A small walking robot has sixteen places where a steel shaft swings in a thin aluminium wall. This part is the bearing between them.

- Shaft: 5.94 mm diameter, ground stainless steel.
- Wall: 2.28 mm thick, with a reamed 8.00 mm seat.
- The neighbouring part swings as close as 1.9 mm to the wall's face. The bearing must keep the two apart and still leave play.
- Behind the wall, 0.4 mm is free.
- Radial load: about 200 N in a step, 360 N if a drive stalls.
- Motion: swings of up to 120°, at no more than 430°/s.
- Indoors and dry, with no regular oiling.
- 32 a year.

The wall alone would give the shaft 2.28 mm of soft aluminium to run on. A flanged bush makes that longer and harder. It is phosphor bronze, turned and reamed in one chucking so that bore and outside are concentric, then parted off and faced.

The body is 8.04 mm, a press fit in the 8.00 seat. Pressing can close the 6 mm bore by up to 0.03 mm, which still leaves the 5.94 shaft 0.03 mm of clearance.

The 10 mm flange is 1.8 mm thick. It fills the 1.9 mm gap but for 0.1 mm, so it serves as the thrust face too. The body is 2.6 mm long and stands 0.3 mm out behind the wall.

Overall length is 4.4 mm, of which 3.8 bears between the lead-ins. At stall the pressure is 360 / (6 × 3.8) = 16 MPa, modest for greased bronze at this speed. Solid bronze holds no oil of its own and would wear fast if it ran dry, so the bore and the flange's face get a smear of grease at assembly, and a fresh one whenever the joint is taken apart.

The part in CadQuery (millimetres):

```python
"""Axle bush."""

import cadquery as cq

LEAD = 0.3
TIGHT = 0.04
AXLE = 6
BUSH_SEAT = 8
BUSH_FLANGE = 1.8

AXLE_BUSH = [(10, BUSH_FLANGE), (BUSH_SEAT + TIGHT, 2.6)]
bore = AXLE
edge = LEAD

flange_r, seat_r = (d / 2 for d, _ in AXLE_BUSH)
length = sum(step[1] for step in AXLE_BUSH)

result = (
    cq.Workplane("XZ")
    .polyline([
        (bore / 2 + edge, 0),
        (flange_r - edge, 0),
        (flange_r, edge),
        (flange_r, BUSH_FLANGE - edge),
        (flange_r - edge, BUSH_FLANGE),
        (seat_r, BUSH_FLANGE),
        (seat_r, length - edge),
        (seat_r - edge, length),
        (bore / 2 + edge, length),
        (bore / 2, length - edge),
        (bore / 2, edge),
    ])
    .close()
    .revolve(360, (0, 0, 0), (0, 1, 0))
)
```
